Last pinion of a servo's gear train: it is driven by a wheel fixed on it, and drives the output gear at 3.5:1. Heights run down from the face of the bush at the top of its pin.

- Pin: fixed, hardened, 2 mm.
- Output gear: 42 teeth, module 0.4, 20 degrees, profile shift −0.5, axis 10.8 mm away, teeth from 2.7 to 6.6 mm down.
- Wheel: 2.2 mm wide, from 0.1 to 2.3 mm down. Its hole will be cut to suit this part.
- Another gear on the same pin begins 6.7 mm down.
- Stall load: 0.65 N m from the wheel, 246 N along the output teeth. Speed up to 210 rpm, in grease.
- 50,000 pieces a year.

A ratio of 3.5 to a 42-tooth gear means 12 teeth, and the 10.8 mm centre distance then asks for a profile shift of +0.5. That shift also keeps so small a pinion from being undercut.

At stall the flanks see 0.418 × √(67 N/mm × 206,000 × 1.57) ≈ 1,950 MPa, so the steel is 16MnCr5, hobbed and then case-hardened. Between the 4.2 mm root circle and the 2.04 mm bore there is 1.08 mm of rim. The bore runs on the pin with 0.04 mm of play, and with 0.03 mm under the wheel, whose press closes it by about 0.01 mm.

The part is 6.55 mm long, which leaves 0.15 mm of end room. The teeth are cut over the whole length in one pass. Over 2.2 mm they are turned down to 4.82 mm across, so the same teeth key the wheel and the step at their end seats it. The press is only 0.02 mm, since the teeth carry the torque.

The model, in CadQuery:

```python
"""Upper pinion. z = 0 is its end in the wheel, 0.1 mm down from the face of the bush, and z runs down the pin."""

import math
import cadquery as cq

# the teeth
module, count, shift, backlash = 0.4, 12, 0.5, 0.01
angle = math.radians(20)
centre_pin_d = 2
running_play = 0.04
gear_edge = 0.1
press = 0.02  # of a pinion's stub teeth in its wheel, on the diameter; the teeth carry the torque
upper_wheel_width, upper_pinion_length = 2.2, 6.55

pitch_r = module * count / 2
tip_r = pitch_r + module * (1 + shift)
root_r = tip_r - 2.25 * module


def half_tooth(r):
    """Degrees from the middle of an involute tooth to its flank at radius r."""
    base = pitch_r * math.cos(angle)
    thickness = module * (math.pi / 2 + 2 * shift * math.tan(angle)) - backlash
    there = math.acos(base / max(r, base))
    return math.degrees(thickness / (2 * pitch_r) + math.tan(angle) - angle - math.tan(there) + there)


def polar(r, degrees):
    return r * math.cos(math.radians(degrees)), r * math.sin(math.radians(degrees))


def tooth_gaps(length):
    """All the gaps of a gear; a tooth points along +x."""
    half_pitch, outside = 180 / count, tip_r + 0.08 * module
    start = root_r + 0.3 * module
    radii = [start + (outside - start) * k / 5 for k in range(6)]
    gaps = [half_pitch - half_tooth(r) for r in radii]
    lower = [polar(r, -a) for r, a in zip(radii, gaps)]
    upper = [polar(r, a) for r, a in zip(radii, gaps)]
    gap = (
        cq.Workplane("XY")
        .moveTo(*lower[0])
        .spline(lower[1:], includeCurrent=True)
        .lineTo(outside + module, 0)
        .lineTo(*upper[-1])
        .spline(upper[-2::-1], includeCurrent=True)
        .threePointArc((root_r, 0), lower[0])
        .close()
        .extrude(length)
    )
    return cq.Workplane("XY").polarArray(0, half_pitch, 360, count).eachpoint(gap.val())


bore = centre_pin_d + running_play
length = upper_pinion_length
stub = upper_wheel_width
seat = pitch_r + press / 2

# Over the length stub the teeth are turned down to the pitch circle, to sit in the wheel.
half_section = [
    (seat - gear_edge, 0),
    (seat, gear_edge),
    (seat, stub),
    (tip_r, stub),
    (tip_r, length - gear_edge),
    (tip_r - gear_edge, length),
    (bore / 2 + gear_edge, length),
    (bore / 2, length - gear_edge),
    (bore / 2, gear_edge),
    (bore / 2 + gear_edge, 0),
]

result = (
    cq.Workplane("XZ")
    .polyline(half_section)
    .close()
    .revolve(360, (0, 0, 0), (0, 1, 0))
    .cut(tooth_gaps(length))
)
```
